- Needed: 80,000 a year, four to a toy that weighs about 120 g.
- It gives the wheels grip on tables and hard floors, and sets the rolling diameter at 30 mm.
- It sits on a plastic rim 24.4 mm in diameter and 9 mm wide, drafted about 0.1 mm down to each edge.
- Ten lugs stand on the rim, 0.6 mm high, 1 mm wide and 6.4 mm long, centred across its width.
- A child stretches it on by hand, without glue, and it must stay put under drive.
- Load per wheel: 0.3 N rolling, 15 N when a hand leans on the toy right above an axle. The driven wheels slip at about 5 mN m each.
- On the driven wheels, the 25 mm flange of a pulley turns 1.2 mm inboard of the rim's inner edge.

With so little weight on it, the tyre lives by friction, so it is natural rubber. It is hollow, with 1.3 mm walls, which makes it soft to stretch over the lugs.

Its two beads are 23.6 mm inside, 0.8 mm less than the rim, and grip by that stretch. The hollow between them is 6.4 mm wide, the length of the lugs, so the beads drop in on either side and can't walk off.

The tyre is 9 mm wide like the rim and keeps clear of the pulley. Its shoulders are rounded by 1.8 mm. Two staggered rows of 56 grooves, 0.3 mm deep, form the tread and run out over the shoulders.

The hollow is an undercut. It is pressed round a mandrel, and the bead stretches from 23.6 to 27.4 mm, about a sixth, to come off. Rubber allows that.

The part in CadQuery (millimetres):

```python
"""Tyre. Two staggered rows of tread grooves, which run out over the shoulders."""

import cadquery as cq

WHEEL_D, WHEEL_W, RIM_D = 30, 9, 24.4
TYRE_WALL, TYRE_STRETCH = 1.3, 0.8  # a hollow tyre, moulded smaller than its rim
TYRE_SHOULDER, TREADS, TREAD_W, TREAD_L, TREAD_DEPTH = 1.8, 56, 0.7, 4, 0.3


def tyre_blank(radius):
    return (
        cq.Workplane("XY")
        .circle(radius)
        .extrude(-WHEEL_W)
        .edges("%CIRCLE")
        .fillet(TYRE_SHOULDER)
    )


crown, carcass = tyre_blank(WHEEL_D / 2), tyre_blank(WHEEL_D / 2 - TREAD_DEPTH)
tyre = crown
for z, stagger, length in ((0, 0, -TREAD_L), (-WHEEL_W, 180 / TREADS, TREAD_L)):
    grooves = (
        cq.Workplane("XY", origin=(0, 0, z))
        .polarArray(WHEEL_D / 2, stagger, 360, TREADS)
        .rect(2 * (TYRE_SHOULDER - TREAD_DEPTH), TREAD_W)
        .extrude(length)
    )
    tyre = tyre.cut(grooves)
tyre = (
    tyre.union(carcass)
    .faces(">Z")
    .workplane(origin=(0, 0, 0))
    .hole(RIM_D - TYRE_STRETCH)
)

hollow = (
    cq.Workplane("XY", origin=(0, 0, -TYRE_WALL))
    .circle(WHEEL_D / 2 - TYRE_WALL)
    .extrude(-(WHEEL_W - 2 * TYRE_WALL))
    .edges("%CIRCLE")
    .fillet(TYRE_SHOULDER - TYRE_WALL)
)

result = tyre.cut(hollow)
```
